A drive chain on an outdoor robot runs between two 19-tooth sprockets on fixed axles. It needs something to take up its slack and wear.

- Chain 08B-1: pitch 12.7, 17 wide over the pins; axles 386 apart (mm throughout).
- The part presses the upper run down from above, midway between the sprockets: 18 below its straight line when new, up to 48 when worn.
- Two M8 adjusting studs hang from brackets 70 to each side of the middle, over the chain's centreline. They must hold the part both up and down.
- Room: 145 to each side of the middle, 14 to each side of the chain's centreline, 21 above the pressed chain.
- Normally the upper run is slack. In reverse at peak torque it pulls up to 4,100 N.
- Grit, water, no regular oiling. 160 a year.

This is a sliding part that must run dry beside a steel chain, so I mill it from acetal. It needs no oil, doesn't rust and wears before the chain does. A sprung idler wheel would need a bearing in the mud.

In reverse the chain tries to lift the shoe. With a worn chain it bends by about 24° at each end, so each stud holds 4,100 x 0.4 = 1,640 N. An M8 thread tapped through 16 mm of acetal takes that with the stud 13 mm in, at about 10 MPa in the thread, and it keeps the shoe from dropping when the chain goes slack.

The shoe is 196 mm long and 18 mm wide, just over the chain's 17 mm. The middle 141 mm of its sole is flat. Beyond that it curves away with a 40 mm radius and rises 9 mm to each end, so links run on without catching an edge. A taut chain presses only where it bends, so the flat carries next to nothing: in reverse the one or two links on each curve bear that end's 1,640 N, and the sole wears there first.

The model, in FreeCAD:

```python
"""Chain shoe. Two studs jack it down on the chain's upper run, the slack one when driving ahead"""

import FreeCAD as App
import Part
from FreeCAD import Vector

X = Vector(1, 0, 0)
Y = Vector(0, 1, 0)
Z = Vector(0, 0, 1)
SHOE_SOLE = 160
SHOE_W = 18
SHOE_H = 16
SHOE_STUDS = (-70, 70)


def drill(shape, d, mouths, direction, depth):
    """Plain holes."""
    return shape.cut([Part.makeCylinder(d / 2, depth, mouth, direction) for mouth in mouths])


def outline(corners, y):
    """A face through corners (x, z, radius) at y, its corners still sharp."""
    points = [Vector(x, y, z) for x, z, r in corners]
    return Part.Face(Part.makePolygon(points + points[:1]))


half = [(SHOE_SOLE / 2, 0, 40), (SHOE_SOLE / 2 + 18, 9, 2), (SHOE_SOLE / 2 + 18, SHOE_H, 2)]
corners = half + [(-x, z, r) for x, z, r in half[::-1]]
shoe = outline(corners, -SHOE_W / 2).extrude(Y * SHOE_W)
for radius in (40, 2):
    middles = [Vector(x, 0, z) for x, z, r in corners if r == radius]
    edges = [e for e in shoe.Edges if any(e.CenterOfMass.distanceToPoint(m) < 0.01 for m in middles)]
    shoe = shoe.makeFillet(radius, edges)
shoe = drill(shoe, 8, [X * a for a in SHOE_STUDS], Z, SHOE_H)

result = shoe
Part.show(result)
```
